A robot's cables cross its shoulder and elbow in free loops, and one end of each loop must be held 90 mm off a flat face, on two M5 threads 24 mm apart. The bought clamp has a foot of 41 x 16 mm with M4 screws 32 mm apart; that foot stands square to that face, parallel to the line of the two threads and 15 mm from it at one joint, 19 mm at the other. Allow 50 N from the swinging cables in any direction, in a dusty workshop, for 800 pieces a year.

The two clamp distances differ by 4 mm. An angle of 4 mm sheet serves both joints: the clamp goes on the inner face of the leg at one and on the outer face at the other, so one piece does for all 800.

Mild steel is laser cut, bent once and painted. At 4 mm it also holds the clamp's M4 threads without nuts. With 50 N on the clamp, the leg at the bend sees 50 × 82 / 123 = 33 MPa and gives about 0.2 mm, so the loop's end stays put.

The width of 46 mm is the clamp's foot plus 2.5 mm each side. The leg is 100 mm long, which carries the foot to its end. The base of the angle is 27 mm, with two 5.5 mm holes 19 mm from the heel; that leaves 8 mm beyond them and room for the screw heads beside the bend.

The part in CadQuery (millimetres):

```python
"""Loop bracket."""

import cadquery as cq

CLEAR = {3: 3.4, 4: 4.5, 5: 5.5, 6: 6.6, 8: 9, 10: 11, 16: 17.5}
CORNER = 4


def pair(u, v=0): return [(-u, v), (u, v)]


LOOP_PITCH = 16
BRACKET_T, BRACKET_HEEL, BRACKET_BOLTS = 4, 19, pair(12)
BRACKET_WIDTH, BRACKET_FOOT, BRACKET_LEG = 46, 27, 100

t = BRACKET_T

part = (
    cq.Workplane("XZ")
    .moveTo(BRACKET_FOOT, 0)
    .lineTo(BRACKET_FOOT, t)
    .lineTo(2 * t, t)
    .tangentArcPoint((t, 2 * t), relative=False)
    .lineTo(t, BRACKET_LEG)
    .lineTo(0, BRACKET_LEG)
    .lineTo(0, 2 * t)
    .tangentArcPoint((2 * t, 0), relative=False)
    .close()
    .extrude(BRACKET_WIDTH / 2, both=True)
    .edges("(|Z and >X) or (|X and >Z)")
    .fillet(CORNER)
    .copyWorkplane(cq.Workplane("XY", origin=(0, 0, t)))
    .pushPoints([(BRACKET_HEEL, v) for v, _ in BRACKET_BOLTS])
    .hole(CLEAR[5], t)
    .copyWorkplane(cq.Workplane("YZ", origin=(t, 0, 0)))
    .pushPoints(pair(LOOP_PITCH, 90))
    .hole(4, t)
)

result = part
```
